This leg carries a driverless forklift's left fork-end rollers, which push it up with 1.4 kN as far as 674 mm behind the drive axle; it is joined to a base plate, 20 to 40 mm above the floor, from 122 mm ahead of the axle to 72 mm behind, and to a cross-tie over its last 50 mm, which end 574 mm behind. The mast stands on it with a front foot 44 mm up, 122 to 45 mm ahead, and a rear foot 64 mm up, 45 to 72 mm behind, held by M8 screws from below at 110 and 66 mm ahead and 59 mm behind, and located by a 6 mm dowel 88 mm ahead. Between the feet the drive motor, from 40 mm ahead of the axle to 40 mm behind, swings down to 46 mm height over the leg. The lowered fork comes down to 68 mm height over it, with walls at their nearest 27 mm inward and 42 mm outward of the leg's centre, and a rocking bridge over the last 47 mm, its underside at 53 mm, must stop after sinking 2.5 mm; 200 a year, indoors.

Bending decides the section. At the base plate's end the moment is 1.4 kN × 602 mm = 0.84 kN m; a 45 mm square bar has 15,200 mm³, so it sees 55 MPa, low for S355. Ahead of the mast's rear foot, base plate and mast share the moment, and the bar is 24 mm high, which keeps its top 2 mm under the drive motor at its lowest. The bar's top at 65 mm stays 3 mm under the fork.

The bar is sawn to 696 mm and milled. The mast's pads, at 44 and 64 mm, are finished after welding, so that weld distortion does not tilt the mast. An 8 mm radius eases the step between them.

The last 50 mm are cut down to 50.5 mm, where the bridge lands after its 2.5 mm. Counterbores 14 mm wide and 9 mm deep sink the M8 heads into the underside. The dowel hole is 6.02 mm, so the mast's dowel slips in.

The part in FreeCAD (millimetres):

```python
"""Left leg."""

import math
import FreeCAD as App
import Part
from FreeCAD import Vector

X, Z = Vector(1, 0, 0), Vector(0, 0, 1)
CLEAR = {3: 3.4, 4: 4.5, 5: 5.5, 6: 6.6, 8: 9, 10: 11, 12: 13.5}
LEAD_IN = 0.5
FOOT_COUNTERBORE = (14, 9)
DOWEL, DOWEL_SLIP = (6, 24), 6.02  # ISO 2338; pressed into one piece, it slips into the other
CLEARANCE = 20
LEG_X, LEG, FOOT_Y, BASE_END, LEG_END, LAP = 96, 45, -122, 72, 574, 50
LEG_TOP = CLEARANCE + LEG
FRONT_PAD_Z, REAR_PAD_Z, LEG_FILLET = 44, LEG_TOP - 1, 8  # the mast stands on two pads of each leg, milled after welding
FRONT_FOOT_SCREWS, REAR_FOOT_SCREW, FOOT_DOWEL_Y = (-110, -66), 59, -88  # a hole takes the left dowel, and a slot across the truck the right one
WINDOW = 45
BRIDGE = 12
BRIDGE_Z = LEG_TOP - BRIDGE
BRIDGE_ROCK = 1.2
LAP_Z = BRIDGE_Z - round((LEG_X + LEG / 2) * math.tan(math.radians(BRIDGE_ROCK)), 1)  # the legs' laps end the rocking


def drill(shape, points, way, diameter, depth):
    return shape.cut([Part.makeCylinder(diameter / 2, depth, p, way) for p in points])


def dowel_hole(shape, point, way, diameter=DOWEL[0]):
    """Reamed and blind, for half a dowel."""
    shape = drill(shape, [point], way, diameter, DOWEL[1] / 2 + 3)
    return shape.cut(Part.makeCone(diameter / 2 + LEAD_IN, diameter / 2, LEAD_IN, point, way))


screws = [Vector(0, y, CLEARANCE) for y in (*FRONT_FOOT_SCREWS, REAR_FOOT_SCREW)]

corners = [(WINDOW - LEG_FILLET, FRONT_PAD_Z), (FOOT_Y, FRONT_PAD_Z), (FOOT_Y, CLEARANCE), (LEG_END, CLEARANCE),
           (LEG_END, LAP_Z), (LEG_END - LAP, LAP_Z), (LEG_END - LAP, LEG_TOP), (BASE_END + 2, LEG_TOP),
           (BASE_END + 2, REAR_PAD_Z), (WINDOW, REAR_PAD_Z), (WINDOW, FRONT_PAD_Z + LEG_FILLET)]
points = [Vector(-LEG / 2, y, z) for y, z in corners]
bend = LEG_FILLET * (1 - math.sqrt(0.5))
arc = Part.Arc(points[-1], Vector(-LEG / 2, WINDOW - bend, FRONT_PAD_Z + bend), points[0]).toShape()
outline = Part.Wire(Part.makePolygon(points).Edges + [arc])

leg = Part.Face(outline).extrude(X * LEG)
leg = drill(leg, screws, Z, CLEAR[8], LEG)
leg = drill(leg, screws, Z, *FOOT_COUNTERBORE)
leg = dowel_hole(leg, Vector(0, FOOT_DOWEL_Y, FRONT_PAD_Z), -Z, DOWEL_SLIP)

result = leg
Part.show(result)
```
